Air drives a magnetic piston inside this part, and a magnetic slider follows outside at up to 500 mm/s, so the pull must cross the wall with little loss. The piston has bands 24.9 mm across, a seal 25.6 mm across when free and magnet yokes of 24.2 mm; the slider has bushes of 26.6 mm bore and yokes of 27.4 mm bore, and neither yoke may touch. At both ends, 234 mm apart, a flange backs the end face, a 24.92 mm spigot enters with an O-ring 25.6 mm across centred 6 mm in, and a 1 mm wire ring grips the outside 2.5 mm in, pulling with up to 515 N. Proof pressure is 1.05 MPa, and the yearly need is 3,000.

The wall has to be non-magnetic, hard-wearing and a poor conductor, since moving magnets drag on a good one. Drawn 304 stainless tube meets all three, provided that it is annealed after the last draw, as cold drawing leaves it slightly magnetic. It is sawn, ground outside and honed inside, then faced and grooved true to the ground surface.

The outside is 26.4 mm and the bore 25 mm. The 0.7 mm wall keeps the magnetic gap small, leaving 0.4 mm to the inner yokes and 0.5 mm to the outer ones. Proof pressure stresses it to 1.05 × 25 / 1.4 = 19 MPa.

Each mouth opens to 25.8 mm at 15°, so piston seal and O-ring enter without meeting a sharp edge. The taper ends 1.5 mm in, before the wire groove and well short of the O-ring. The groove is 0.25 mm deep and leaves 0.45 mm of wall; 515 N over that 36 mm² ring is 14 MPa.

CAD program (CadQuery, mm):

```python
"""Tube."""

import math
import cadquery as cq

BORE = 25
STROKE = 150
LENGTH = 117 + STROKE
LEAD_ANGLE = 30  # only the default of lead_length: the tube's mouths take TUBE_LEAD_ANGLE
BLOCK_L = 21.5
SEAT_DEPTH = 6
SEAT_FLOOR = BLOCK_L - SEAT_DEPTH
FLANGE_T = 1
TUBE_D = 26.4
TUBE_END = SEAT_FLOOR + FLANGE_T
TUBE_L = LENGTH - 2 * TUBE_END
TUBE_MOUTH_D, TUBE_LEAD_ANGLE = 25.8, 15  # wider than the piston seal and the fitted tube gasket (both 25.6)
WIRE_D = 1
WIRE_SINK = 0.25
WIRE_X = 2.5
WIRE_R = TUBE_D / 2 - WIRE_SINK + WIRE_D / 2


def lead_length(d, mouth_d, angle=LEAD_ANGLE):
    """How deep the cone reaches that leads from a mouth into a bore."""
    return (mouth_d - d) / 2 / math.tan(math.radians(angle))


lead = lead_length(BORE, TUBE_MOUTH_D, TUBE_LEAD_ANGLE)
tube = (
    cq.Workplane("XZ")
    .polyline([
        (TUBE_MOUTH_D / 2, 0), (TUBE_D / 2, 0), (TUBE_D / 2, TUBE_L), (TUBE_MOUTH_D / 2, TUBE_L),
        (BORE / 2, TUBE_L - lead), (BORE / 2, lead),
    ])
    .close()
    .revolve(360, (0, 0, 0), (0, 1, 0))
)
wires = (
    cq.Workplane("XZ")
    .pushPoints([(WIRE_R, WIRE_X), (WIRE_R, TUBE_L - WIRE_X)])
    .circle(WIRE_D / 2)
    .revolve(360, (0, 0, 0), (0, 1, 0))
)

result = tube.cut(wires)
```
